- Joins a ball nut to a slide's hollow push rod and carries a wear ring and a switch magnet inside the body's 33.6 mm bore.
- Rod: 20 mm outside; pilot bore 17.1 x 3, then M17 x 1 to 12; tightened to 5 N m.
- Ball nut: 23 mm body, M18 x 1 nose 8 long; its shoulder at most 16 mm behind the rod's end. It must be centred.
- Screw, 10 mm, turns through the middle.
- Split acetal wear ring: 30 mm bore, 8 long, to be trapped axially. Magnet ring: 32 x 26 x 5.
- Air in the rod must escape to the bore.
- 2 mm beyond full stroke the front strikes a rubber ring, 27 outside, 21.5 inside.
- 120 N both ways and 0.31 N m; 0.5 kN and 0.9 N m at stall.
- Runs in grease; 1,000 a year.

Rod, nut and wear ring must lie on one axis, so every seat is turned, in two chuckings, the second gripping on the wear ring's seat. 6061-T6 keeps the moving mass low and does not shield the magnet. In grease it stays uncoated.

A nose at the front has a 17.07 mm pilot and the M17 x 1 thread for the rod. At the rear, a 23.03 mm socket, 3 mm deep, centres the nut's body, since its thread alone would not. The nut's shoulder ends up 16 mm behind the rod.

Outside, a 32.5 mm flange meets the rubber ring. Behind it lies the wear ring's seat, 29.98 mm across, and then a 25.9 mm step for the magnet. The magnet, glued on, traps the wear ring with 0.1 mm of end play.

The screw passes through a 12 mm bore. Tightening the rod's joint to 5 N m draws the nose's undercut, 15.5 mm outside, with about 1.7 kN at a friction of 0.15. With 0.5 kN on top it sees 2,200 / 76 mm² = 29 MPa, far below the 240 MPa at which 6061-T6 yields. One radial 2.5 mm hole through the flange lets the rod breathe and takes a hook spanner.

CAD program (FreeCAD, mm):

```python
"""Nut carrier."""

import math
import FreeCAD as App
import Part
from FreeCAD import Vector

EDGE = 0.5
BREAK = 0.3
FINE = 1  # pitch of the fine threads M17 and M18
RELIEF_W, RELIEF_DEPTH = 2, 0.75  # undercut between the nose's pilot and its thread
PILOT_PLAY, SLIP = 0.03, 0.1  # on the diameter: of what centres a piece, and of what only slips on
PIN_D = 2.5
NUT_D = 23
NUT_THREAD = 18
ROD_THREAD = 17
ROD_PILOT_D = 17.1
NOSE_L, NOSE_PILOT_L = 10.5, 2.5  # the nose that goes into the rod, and its pilot
PISTON_L, PISTON_D, PISTON_BORE, BREATHER_AT = 19, 32.5, 12, 2.3
NUT_SOCKET_L, PISTON_THREAD_L, PISTON_CORE_L = 3, 9.5, 11.5  # the socket centres the ball nut; thread and core from its floor
NUT_SEAT_AT = PISTON_L - NUT_SOCKET_L
WEAR_RING_BORE = 30
WEAR_RING_L = 8
WEAR_SEAT_PLAY = 0.02
MAGNET_BORE = 26
MAGNET_L = 5
MAGNET_AT = PISTON_L - MAGNET_L
RING_SEAT_AT = MAGNET_AT - WEAR_RING_L - SLIP


def chamfered(corners):
    """(diameter, z) points of a line of (diameter, z) or (diameter, z, chamfer) corners."""
    points = []
    for k, (d, z, *size) in enumerate(corners):
        if not size:
            points.append((d, z))
            continue
        for next_d, next_z, *_ in (corners[k - 1], corners[(k + 1) % len(corners)]):
            share = size[0] / math.hypot((next_d - d) / 2, next_z - z)
            points.append((d + (next_d - d) * share, z + (next_z - z) * share))
    return points


def half_section(*corners):
    """The face that a round piece is revolved from, about z."""
    points = [Vector(d / 2, 0, z) for d, z in chamfered(corners)]
    return Part.Face(Part.makePolygon(points + points[:1]))


def nose(shoulder, way):
    """Corners of a nose that goes into the rod, from its shoulder on: pilot, undercut, thread."""
    pilot, undercut = ROD_PILOT_D - PILOT_PLAY, ROD_THREAD - 2 * RELIEF_DEPTH
    a, b = shoulder + way * NOSE_PILOT_L, shoulder + way * (NOSE_PILOT_L + RELIEF_W)
    return [(pilot, shoulder), (pilot, a), (undercut, a), (undercut, b), (ROD_THREAD, b), (ROD_THREAD, shoulder + way * NOSE_L, RELIEF_DEPTH)]


ring_seat, magnet_seat, socket = WEAR_RING_BORE - WEAR_SEAT_PLAY, MAGNET_BORE - SLIP, NUT_D + PILOT_PLAY
thread_end, core_end = NUT_SEAT_AT - PISTON_THREAD_L, NUT_SEAT_AT - PISTON_CORE_L
carrier = half_section(
    *nose(0, -1)[::-1], (PISTON_D, 0, EDGE), (PISTON_D, RING_SEAT_AT), (ring_seat, RING_SEAT_AT), (ring_seat, MAGNET_AT, EDGE),
    (magnet_seat, MAGNET_AT), (magnet_seat, PISTON_L, BREAK), (socket, PISTON_L, BREAK), (socket, NUT_SEAT_AT), (NUT_THREAD, NUT_SEAT_AT, BREAK),
    (NUT_THREAD, thread_end), (NUT_THREAD - FINE, thread_end), (NUT_THREAD - FINE, core_end), (PISTON_BORE, core_end), (PISTON_BORE, -NOSE_L),
).revolve(Vector(0, 0, 0), Vector(0, 0, 1), 360)
# The hollow rod breathes through this hole, which also takes a hook spanner
carrier = carrier.cut(Part.makeCylinder(PIN_D / 2, PISTON_D, Vector(0, 0, BREATHER_AT), Vector(1, 0, 0)))

result = carrier
Part.show(result)
```
